In the first stage of a cryogenic refrigerator, a moving body carries the gauze that stores cold and shifts the helium.

Heights are from its warm end:

- Cylinder: thin steel, 50 mm bore. At the top of the 25 mm stroke its closed end is at 114.5 mm, and a copper heat station surrounds it from 88.5 mm up.
- Gauze discs, 40 mm across, from 10 to 86 mm. A 39.9 mm plug closes the first 10 mm; a piston seal abuts the end.
- A sleeve stands on the cold face at 113 mm, round the next stage's link. The link's shank, 11.6 x 14 mm, hangs loosely on a 4 mm cross pin at 106 mm.
- Gas must pass the gauze, then give its cold to the station.
- Warm end 293 K, cold end about 77 K; the stage yields 20 W.
- No lubricant; 72 cycles a minute.
- 400 a year.

The wall bridges 216 K beside a stage that yields only 20 W, so it must conduct little. Cloth phenolic does, and it runs dry beside steel. With 683 mm² of wall it carries about 0.3 × 0.000683 × 216 / 0.113 = 0.4 W. Stainless steel, at some 10 W/mK, would carry 13 W.

I turn it from rod. The 40 mm bore takes the gauze and narrows to 34 mm at 86 mm, a ledge that holds the stack. Beyond it, an 8 mm deep chamber collects the gas.

Four 4 mm ports at 90 mm lead out to a groove. From there up the outside is 48.8 mm, so near the top of the stroke gas flows through a 0.6 mm gap under the copper station. Below the groove it is 49.7 mm, just free of the bore.

A 4 mm floor parts the chamber from the link's pocket and closes the short cut. The pocket is 12 mm wide and 15 mm deep: the shank can tilt, and the pin carries it. The 113 mm length stops 1.5 mm short of the cylinder's end.

CAD program (build123d, mm):

```python
"""First displacer."""

from build123d import *

UP = (Align.CENTER, Align.CENTER, Align.MIN)


def steps(z, *lands, ends=(0.5, 0.5)):
    """A turned outline [(diameter, z), ...] from z through lands (diameter, up to); ends: chamfers, negative in a bore."""
    line = []
    for d, to in lands:
        line += [(d, z), (d, to)]
        z = to
    (d0, z0), (d1, z1) = line[0], line[-1]
    if ends[0]:
        line[:1] = [(d0 - 2 * ends[0], z0), (d0, z0 + abs(ends[0]))]
    if ends[1]:
        line[-1:] = [(d1, z1 - abs(ends[1])), (d1 - 2 * ends[1], z1)]
    return line


BORE_1 = 50
LINK_PIN = 4
DISPLACER_1_L = 113
SLIDE_1 = BORE_1 - 0.3
BED_1 = 40
BED_1_END = 86
PORTS_1 = 90
GAS_PORT = 4
LINK_D = 12
LINK_IN = 14
LINK_PIN_AT = -7
FIRST_DISPLACER = (steps(0, (SLIDE_1, PORTS_1 - 2.5), (47, PORTS_1 + 2.5), (BORE_1 - 1.2, DISPLACER_1_L), ends=(0, 0.5)),
                   steps(0, (BED_1, BED_1_END), (34, PORTS_1 + 4), (0, DISPLACER_1_L - LINK_IN - 1), (LINK_D, DISPLACER_1_L), ends=(0, 0)))


def turned(outside, inside=()):
    inside = inside or [(0, outside[0][1]), (0, outside[-1][1])]
    with BuildPart() as part:
        with BuildSketch(Plane.XZ):
            Polygon(*[(d / 2, z) for d, z in outside + inside[::-1]], align=None)
        revolve(axis=Axis.Z)
    return part.part


def drill(spots, d, start, end, plane=Plane.XY):
    """Holes at the spots of a plane, between two heights over it."""
    with Locations(*[plane.location * Pos(u, v, min(start, end)) for u, v in spots]):
        Cylinder(d / 2, abs(end - start), align=UP, mode=Mode.SUBTRACT)


def pin_hole(z):
    drill([(0, z)], LINK_PIN, -BORE_1, BORE_1, Plane.YZ)


with BuildPart() as part:
    add(turned(*FIRST_DISPLACER))
    for plane in (Plane.XZ, Plane.YZ):
        drill([(0, PORTS_1)], GAS_PORT, -BORE_1, BORE_1, plane)
    pin_hole(DISPLACER_1_L + LINK_PIN_AT)

result = part.part
```
